On our weight bench each pad is propped by a strut, and this cross pin at the strut's end drops into notches to hold it. The strut's two arms are 5 mm plates, 95 mm apart inside, with 10.3 mm holes on the pin's axis.

Between them the pin rests on two notched stainless cheeks, each 5 mm thick, with outer faces 86.2 mm apart. The notches will be cut to suit the pin. Where it passes between teeth and rail, the tightest opening is 29 mm.

At worst the strut pushes with 11 kN, shared equally by both sides. The pin also scrapes over the teeth about 100 times a day, in sweaty air. There are two per bench, so 4,000 a year.

Each arm pushes 5.5 kN about 9.4 mm outboard of the cheek that carries it, which is a moment of 52 N m. A bare 10 mm bolt would see some 530 MPa and would press on the cheeks with 110 MPa.

So a thick sleeve goes round the bolt: C45 bar, 25 mm across with a 10.3 mm bore. Bending falls to 35 MPa and the pressure on the cheeks to 44 MPa. At 25 mm it still passes the 29 mm opening.

The length is 94.4 mm, which slips between the arms with 0.6 mm to spare. An M10 through bolt then draws the arms in and clamps the pin.

It is turned from bar and bored from both ends, because the hole is nine diameters long. Chamfers of 0.5 mm keep the ends from catching on assembly. Zinc plating protects it from sweat, except where the teeth wear it off.

CAD program (FreeCAD, mm):

```python
"""Catch pin."""

import FreeCAD as App
import Part
from FreeCAD import Vector

PLATE = 5
BAR_EDGE = 0.5  # chamfer of turned bars
M10_CLOSE = 10.3
FOLD_PLAY = 0.6  # a bar goes loosely between folded sides, and its bolt draws them in
STRUT_WIDTH = 105
PIN_D = 25
PIN_LENGTH = STRUT_WIDTH - 2 * PLATE - FOLD_PLAY

base = Vector(0, 0, -PIN_LENGTH / 2)
pin = Part.makeCylinder(PIN_D / 2, PIN_LENGTH, base)
rims = [e for e in pin.Edges if isinstance(e.Curve, Part.Circle)]
pin = pin.makeChamfer(BAR_EDGE, rims)
result = pin.cut(Part.makeCylinder(M10_CLOSE / 2, PIN_LENGTH, base))

Part.show(result)
```
